The hub of an eight-rotor camera drone, flown outdoors in dry weather, needs its bottom plate, 300 a year. Measured from the hub's centre, booms leave at 22.5° and every 45° after that; each is held on M3 bolts at 80 and 128 mm along its line, 14 mm to either side, and lifts up to 16 N at 500 mm. Four rail hangers screw on below, each with two M3 screws 24 mm apart in x, centred at x ±77.5 and y ±70, and push up with 54 N each in a hard landing; fingers must reach plugs above the plate at 30 mm radius, a key must reach four M3 screws at 54 mm radius on every second boom line from 22.5°, and air must reach speed controllers that lie between the booms at 93 mm radius.

The loads enter at bolts near the rim, so the plate is a star with metal under every bolt and little elsewhere. The outer bolt pair of a boom takes 16 x 420 / 48 = 140 N.

I use 1.5 mm 7075 sheet, cut by laser and anodised. It is stiff and strong for its weight, and many openings cost little in one cut.

- Each arm ends 135 mm out, which leaves 5.4 mm beyond the outer bolt holes. The edge curves in to 122 mm between arms.
- A 32 x 18 slot lightens each arm. It lies between the two bolt pairs, 11 mm from the nearest hole.
- The 82 mm centre opening admits fingers to the plugs.
- Four 10 mm holes pass the key.
- Four 30 mm vents lie in the gaps between booms that carry no hanger.
- The outline's corners are rounded 4 mm.

The model, in CadQuery:

```python
"""Lower centre plate."""

import math
import cadquery as cq

THIN_PLATE = 1.5
CORNER_R = 2
M3_CLEAR = 3.2
BOOMS, FIRST_BOOM = 8, 22.5
BOOM_STEP = 360 / BOOMS
CLAMP_BOLT_Y = 14
HUB_CLAMPS = (80, 128)
HUB_ARM_R, HUB_ARM_HALF, HUB_VALLEY_R = 135, 19, 122
HUB_WINDOW_R, HUB_WINDOW = 104, (32, 18)
HUB_OPENING_D = 82  # fingers reach the board's plugs through it
VENT_R = 98
VENT_D = 30
KEY_HOLE_D = 10
BOARD_SCREW_R = 54
RAIL_X = 77.5
HANGER_Y = 70
HANGER_SCREW_X = 12


def polar(r, angle):
    return r * math.cos(math.radians(angle)), r * math.sin(math.radians(angle))


def boom_angle(k):
    return FIRST_BOOM + k * BOOM_STEP


def boom_point(k, along, across):
    """A point given along and across boom k."""
    return polar(math.hypot(along, across), boom_angle(k) + math.degrees(math.atan2(across, along)))


def hub_bolts(k):
    """Where the four bolts of a boom's hub clamps stand, the inner two first."""
    return [boom_point(k, r, side * CLAMP_BOLT_Y) for r in HUB_CLAMPS for side in (-1, 1)]


def centre_outline():
    star = cq.Workplane("XY").moveTo(*boom_point(0, HUB_ARM_R, -HUB_ARM_HALF))
    for k in range(BOOMS):
        star = star.lineTo(*boom_point(k, HUB_ARM_R, HUB_ARM_HALF)).threePointArc(
            polar(HUB_VALLEY_R, boom_angle(k + 0.5)), boom_point(k + 1, HUB_ARM_R, -HUB_ARM_HALF)
        )
    return star.close()


hanger_screws = [
    (rail * RAIL_X + side * HANGER_SCREW_X, end * HANGER_Y)
    for rail in (-1, 1)
    for end in (-1, 1)
    for side in (-1, 1)
]

result = (
    centre_outline()
    .extrude(THIN_PLATE)
    .edges("|Z")
    .fillet(2 * CORNER_R)
    .faces(">Z")
    .workplane(origin=(0, 0, 0))
    .hole(HUB_OPENING_D)
    .pushPoints([spot for k in range(BOOMS) for spot in hub_bolts(k)])
    .hole(M3_CLEAR)
    .polarArray(HUB_WINDOW_R, FIRST_BOOM, 360, BOOMS)
    .slot2D(*HUB_WINDOW)
    .cutThruAll()
    .polarArray(VENT_R, 0, 360, 4)
    .hole(VENT_D)
    .polarArray(BOARD_SCREW_R, FIRST_BOOM, 360, 4)  # a key reaches the board's screws
    .hole(KEY_HOLE_D)
    .pushPoints(hanger_screws)
    .hole(M3_CLEAR)
)
```
